The front of a mobile robot's base has a shallow recess for two cameras, open at the top. This cover closes the base round it and wraps both front corners. Thirty a year.

Sizes in mm; heights from the floor, depths from the foremost face:
- The base is 730 wide, with its corners cut at 45 degrees by 55.
- The side covers begin 98 deep.
- The cover below ends at height 234. The deck's top is at 335, and its edge lies 1.9 inside the outline.
- The recess is 506 wide at its mouth and open from height 272 upward. Its lining has lips that lie behind the cover's inner face, and a floor 3 thick whose front edge meets that face at heights 269 to 272.
- Brackets follow the outline 1.5 inside it, round both corners, with M4 threads at ±235, at height 254.

Feet and carts knock against it, and it must come off forward with a hand tool.

Wrapping the corners settles the form: a 100 mm high band with four vertical 45 degree bends and a short return along each side, ending 1 mm before the side covers. The returns hug the brackets behind them. They locate the cover sideways, so two M4 screws hold it.

The camera recess cuts a notch 506 mm wide and 63 mm deep into the top edge. Only 37 mm of height is left beneath it, and the screws at 254 mm sit in this strip, 18 mm under the notch. That is why the sheet is steel, 1.52 mm DC01: the narrow strip must survive knocks. Steel alone wouldn't do: with 470 mm between its screws and a yield point of 200 MPa, the strip would bend for good at about 50 N in its middle. The floor of the recess's lining backs only its top 3 mm, so the cover mustn't be used without the lining. Even with it, the strip as drawn doesn't survive knocks: held at the top, it twists. About 190 N on its bottom edge, 35 mm lower, puts 3.3 N m into each half, where the sheet yields, and a foot or a cart knocks harder. A steel angle 30 x 30 x 3, 440 mm long, must be spot-welded behind the strip, between the brackets and at heights 237 to 267. With a section modulus of 650 mm³ and a yield point of 235 MPa, it bears about 1.3 kN in its middle; whether the brackets bear that too, a trial with a loaded cart must show.

All bends are parallel, so one laser-cut blank folds on a press brake with no closed corners. The notch has 2 mm corner radii, and cut edges are broken by 0.3 mm.

The part in FreeCAD (millimetres):

```python
"""Front cover."""

import FreeCAD as App
import Part
from FreeCAD import Vector
from math import cos, radians, sin, tan

T_COVER = 1.52
SEAM = 1
EDGE_BREAK = 0.3
HALF_W, HALF_L, CORNER = 365, 522, 55
BASE_SEAM = 234
BASE_TOP = 335
END_SCREW_X = 235
COVER_SCREW_Z = 254
RECESS_HALF, RECESS_BACK, RECESS_FLOOR, RECESS_ANGLE = 95, 429, 272, 30
CAB_FRONT = 425
CLEAR = {3: 3.4, 4: 4.5, 5: 5.5, 6: 6.6, 8: 9}
RECESS_RUN = (HALF_L - T_COVER - RECESS_BACK) / sin(radians(RECESS_ANGLE))
RECESS_MOUTH = RECESS_HALF + RECESS_RUN * cos(radians(RECESS_ANGLE))
UP = Vector(0, 0, 1)
REAR = Vector(0, 1, 0)
BOTH = (1, -1)

UPPER_END_SCREWS = [Vector(s * END_SCREW_X, 0, COVER_SCREW_Z) for s in BOTH]


def section(points, t, r):
    """Folded sheet seen along its bends. The points run along the outer face, with the metal on their left; r is the inside radius."""
    ways = [(b - a).normalize() for a, b in zip(points, points[1:])]
    lefts = [UP.cross(w) for w in ways]
    runs = []
    for off in (0, t):
        run = []
        here = points[0] + lefts[0] * off
        for k, corner in enumerate(points[1:-1]):
            back = (r + t) * tan(ways[k].getAngle(ways[k + 1]) / 2)
            start = corner - ways[k] * back + lefts[k] * off
            end = corner + ways[k + 1] * back + lefts[k + 1] * off
            centre = corner - ways[k] * back + lefts[k] * (r + t)
            middle = centre - (lefts[k] + lefts[k + 1]).normalize() * (r + t - off)
            run.append(Part.LineSegment(here, start).toShape())
            run.append(Part.Arc(start, middle, end).toShape())
            here = end
        run.append(Part.LineSegment(here, points[-1] + lefts[-1] * off).toShape())
        runs.append(run)
    first = Part.LineSegment(points[0] + lefts[0] * t, points[0]).toShape()
    last = Part.LineSegment(points[-1], points[-1] + lefts[-1] * t).toShape()
    return Part.Face(Part.Wire(runs[0] + [last] + runs[1][::-1] + [first]))


def holes(places, d, depth):
    return [Part.makeCylinder(d / 2, depth + 2, place - REAR, REAR) for place in places]


def window(place, size, r, depth):
    width, height = size
    box = Part.makeBox(width, depth + 2, height, place - Vector(width / 2, 1, height / 2))
    corners = [e for e in box.Edges if abs(e.tangentAt(e.FirstParameter).y) > 0.99]
    return box.makeFillet(r, corners)


def break_edges(shape, t, size):
    """Brushed onto the cut edges of a folded cover, on both faces; round holes stay square."""
    height = BASE_TOP - BASE_SEAM - SEAM
    cut_edges = []
    for e in shape.Edges:
        across = abs(e.Length - t) < 0.001
        bend_line = abs(e.Length - height) < 0.001 and e.CenterOfMass.y < side - 0.01
        if not (e.isClosed() or across or bend_line):
            cut_edges.append(e)
    return shape.makeChamfer(size, cut_edges)


side, inner = HALF_L - CAB_FRONT, HALF_W - CORNER
plan = [(-HALF_W, side), (-HALF_W, CORNER), (-inner, 0), (inner, 0), (HALF_W, CORNER), (HALF_W, side)]
points = [Vector(x, y, BASE_SEAM + SEAM) for x, y in plan]
cover = section(points, T_COVER, T_COVER).extrude(UP * (BASE_TOP - BASE_SEAM - SEAM))
for hole in holes(UPPER_END_SCREWS, CLEAR[4], T_COVER):
    cover = cover.cut(hole)
cover = cover.cut(window(Vector(0, 0, BASE_TOP), (2 * round(RECESS_MOUTH), 2 * (BASE_TOP - RECESS_FLOOR)), 2, T_COVER))
cover = break_edges(cover, T_COVER, EDGE_BREAK)

result = cover
Part.show(result)
```
